A 25 kg drone stands on two of these runners, one on each side, so 100 are needed a year. Two leg fittings hold each runner in 20.2 mm saddles, 52 mm long and centred 42 mm either side of its middle. Each saddle is crossed by two M3 bolts, 18 mm to either side of its own centre. The runner should give a base at least 350 mm long, and its ends will be closed by plugs. On uneven ground it may rest on its two ends only, and then a hard landing puts 184 N on each. It meets wet grass, gravel and concrete.

Resting on its ends is the worst case. The moment is greatest between the two fittings. From the end to a fitting's centre is 152 mm, so if the legs take none of it, the moment is 184 N x 152 mm = 28.0 N m.

A tube of 20 x 0.8 mm in 7075 aluminium has a section modulus of 223 mm³, which gives 126 MPa, well below the 450 MPa or so at which it yields in temper T6. The bolts run nearly level, so their holes lie near the neutral axis and cost little strength. Drawn tube needs only sawing and cross-drilling, with no tooling.

I make it 388 mm long, which clears the 350 mm base with some margin. The four 3.2 mm holes lie 134, 170, 218 and 254 mm from one end. They are symmetrical, so the runner fits either side and either way round. The thin wall can be dented by stones. I accept that, since four bolts free the runner for replacement. Paint slows corrosion.

CAD program (CadQuery, mm):

```python
"""Skid. It stands on one end at z = 0, so its middle lies at z = 194; the bolts run along x."""

import cadquery as cq

LEG_D = 20
LEG_WALL = 0.8
LEG_Y = 42
SKID_L = 388
TEE_BOLTS = 36

SKID_HOLES = [SKID_L / 2 + y + s * TEE_BOLTS / 2 for y in (-LEG_Y, LEG_Y) for s in (-1, 1)]
d = LEG_D
wall = LEG_WALL
length = SKID_L
holes = SKID_HOLES

piece = cq.Workplane("XY").circle(d / 2).circle(d / 2 - wall).extrude(length)
bores = (
    cq.Workplane("YZ")
    .pushPoints([(0, z) for z in holes])
    .circle(3.2 / 2)
    .extrude(d / 2 + 1, both=True)
)

result = piece.cut(bores)
```
